The forearm-roll drive of a robot should come out of the elbow as one unit. Design its carrier. Datum: the hypoid pinion's axis and the elbow's seat face; u and v lie in that face.

The elbow has a 40 mm H7 bore on the axis, 48 deep, and M5 threads at (−37, −37), (−37, 56), (22, 56), (78, 56), (78, −39). Its opening spans u −48 to 89, v −78 to 68.

The pinion runs in two 15 x 35 x 11 bearings, outer faces 46 inside and 8 outside the seat. Outside them sits an 80-tooth, module 1 wheel, the stack ending 31 outside. A 400 W motor hangs inside at u 55: pilot 50 x 3, four M5 on 70, face on the seat plane, with a 30-tooth pinion whose end screw reaches 31 outside. A 3 mm lid closes the unit under the same screws. Gears and bearings are greased from outside through an M6 nipple. 200 a year.

Both gear axes and both bearing seats must hold their positions, so I mill them in one block of 6061-T6. It also takes heat from the motor.

The body is 133 x 112 mm and 33 mm thick, 2 mm inside the opening on three sides and 2 mm higher than the wheel stack. A boss of 39.96 mm enters the elbow's bore and puts the pinion on its axis. It reaches 46 mm in, to the first bearing's face. Round that bearing its wall is only 2.5 mm, but the elbow's bore backs it.

An 86 mm pocket clears the wheel's tips by 2 mm and leaves an 8 mm floor, which brings the outer bearing to its place. A 36 mm pocket goes right through for the motor's pinion and opens into the 50 mm pilot seat.

Between the bearings a 25 mm bore leaves shoulders for the outer rings. The nipple's thread enters the wheel pocket from the edge, so fresh grease passes the spur gears and then the bearings.

CAD program (FreeCAD, mm):

```python
"""J4 cartridge, the carrier of the forearm-roll drive.

x points out of the elbow, along the pinion's axis. The elbow's seat face is at x = 112 and the pinion's axis at y = -80, z = 118, so u = y + 80 and v = z - 118.
"""

import math
import FreeCAD as App
import Part
from FreeCAD import Vector

J4_UP = 150
LEAD = 0.5  # lead-in chamfer of seats, spigots and shaft ends
PLAY = 0.04  # a spigot is this much under its H7 seat
TIGHT = 0.02  # interference of pressed bearing rings and dowels
WAYS = {"+X": Vector(1, 0, 0), "-X": Vector(-1, 0, 0), "-Z": Vector(0, 0, -1)}
PITCH = {5: 0.8, 6: 1}  # ISO 261, coarse
CLEARANCE = {5: 5.5}  # ISO 273, medium


def tapped(way, level, points, m, depth, through=False):
    rooms = drilled(way, level, points, m, depth)
    if not through:  # the tap drill goes three pitches deeper
        rooms += drilled(way, level, points, m - PITCH[m], depth + 3 * PITCH[m])
    return rooms


def clear(way, level, points, m, depth):
    """Clearance holes for screws of size m."""
    return drilled(way, level, points, CLEARANCE[m], depth)


def drilled(way, level, points, d, depth):
    return [Part.makeCylinder(d / 2, depth, spot(way, level, *p), WAYS[way] * -1) for p in points]


def seat(way, level, centre, d, depth):
    """A fine bore (IT7) with a lead-in."""
    lead_in = Part.makeCone(d / 2 + LEAD, d / 2, LEAD, spot(way, level, *centre), WAYS[way] * -1)
    return drilled(way, level, [centre], d, depth) + [lead_in]


def recess(way, level, points, d, depth):
    """A milled round recess."""
    return drilled(way, level, points, d, depth)


def spot(axis, s, u=0, v=0):
    return Vector(s, u, v) if axis[-1] == "X" else Vector(u, v, s)


def ring(d, count, start=0, centre=(0, 0)):
    turns = [math.radians(start + 360 * k / count) for k in range(count)]
    return [(centre[0] + d / 2 * math.cos(t), centre[1] + d / 2 * math.sin(t)) for t in turns]


MOTOR_PILOT, MOTOR_CIRCLE = 50, 70
MOTOR_TEETH, J4_TEETH = 30, 80  # module 1
J4_OFFSET = 32  # of the hypoid pinion
J4_PINION = (-80, J4_UP - J4_OFFSET)  # its y and z
J4_MOTOR_AT = (J4_PINION[0] + (MOTOR_TEETH + J4_TEETH) / 2, J4_PINION[1])
CARTRIDGE_SEAT, CARTRIDGE_TOP, CARTRIDGE_NOSE, CARTRIDGE_BOSS = 112, 145, 66, 40
CARTRIDGE = (-126, 7, 72, 184)  # y and z of its outline
CARTRIDGE_SCREWS = [(-117, 81), (-117, 174), (-58, 174), (-2, 174), (-2, 79)]
SHANK = 15
PLATE_T = 8
RACE = (SHANK, 35, 11)
SPAN = CARTRIDGE_SEAT + PLATE_T - CARTRIDGE_NOSE  # length over both bearings of the hypoid pinion
CARTRIDGE_PORT = tapped("-Z", CARTRIDGE[2], [(132, -106)], 6, 16, True)
J4_MOTOR_SCREWS = ring(MOTOR_CIRCLE, 4, 45, J4_MOTOR_AT)
CARTRIDGE_CUTS = [
    *recess("+X", CARTRIDGE_TOP, [J4_PINION], J4_TEETH + 6, CARTRIDGE_TOP - CARTRIDGE_SEAT - PLATE_T),
    *recess("+X", CARTRIDGE_TOP, [J4_MOTOR_AT], MOTOR_TEETH + 6, CARTRIDGE_TOP - CARTRIDGE_SEAT),
    *drilled("+X", CARTRIDGE_SEAT + PLATE_T, [J4_PINION], 25, SPAN),
    *clear("+X", CARTRIDGE_TOP, CARTRIDGE_SCREWS, 5, CARTRIDGE_TOP - CARTRIDGE_SEAT),
    *seat("+X", CARTRIDGE_SEAT + PLATE_T, J4_PINION, RACE[1] - TIGHT, RACE[2]),
    *seat("-X", CARTRIDGE_NOSE, J4_PINION, RACE[1] - TIGHT, RACE[2]),
    *seat("-X", CARTRIDGE_SEAT, J4_MOTOR_AT, MOTOR_PILOT, 4),
    *tapped("-X", CARTRIDGE_SEAT, J4_MOTOR_SCREWS[::3], 5, 10),
    *tapped("-X", CARTRIDGE_SEAT, J4_MOTOR_SCREWS[1:3], 5, PLATE_T, True),
]

y0, y1, z0, z1 = CARTRIDGE
cartridge = Part.makeBox(CARTRIDGE_TOP - CARTRIDGE_SEAT, y1 - y0, z1 - z0, Vector(CARTRIDGE_SEAT, y0, z0))
cartridge = cartridge.makeFillet(8, [e for e in cartridge.Edges if e.BoundBox.XLength > 1])

boss = Part.makeCylinder((CARTRIDGE_BOSS - PLAY) / 2, CARTRIDGE_SEAT + 1 - CARTRIDGE_NOSE, spot("X", CARTRIDGE_NOSE, *J4_PINION), WAYS["+X"])
boss = boss.makeChamfer(LEAD, [e for e in boss.Edges if e.CenterOfMass.x < CARTRIDGE_NOSE + 0.01])
cartridge = cartridge.fuse(boss).removeSplitter()

for room in CARTRIDGE_CUTS + CARTRIDGE_PORT:
    cartridge = cartridge.cut(room)

result = cartridge.removeSplitter()
Part.show(result)
```
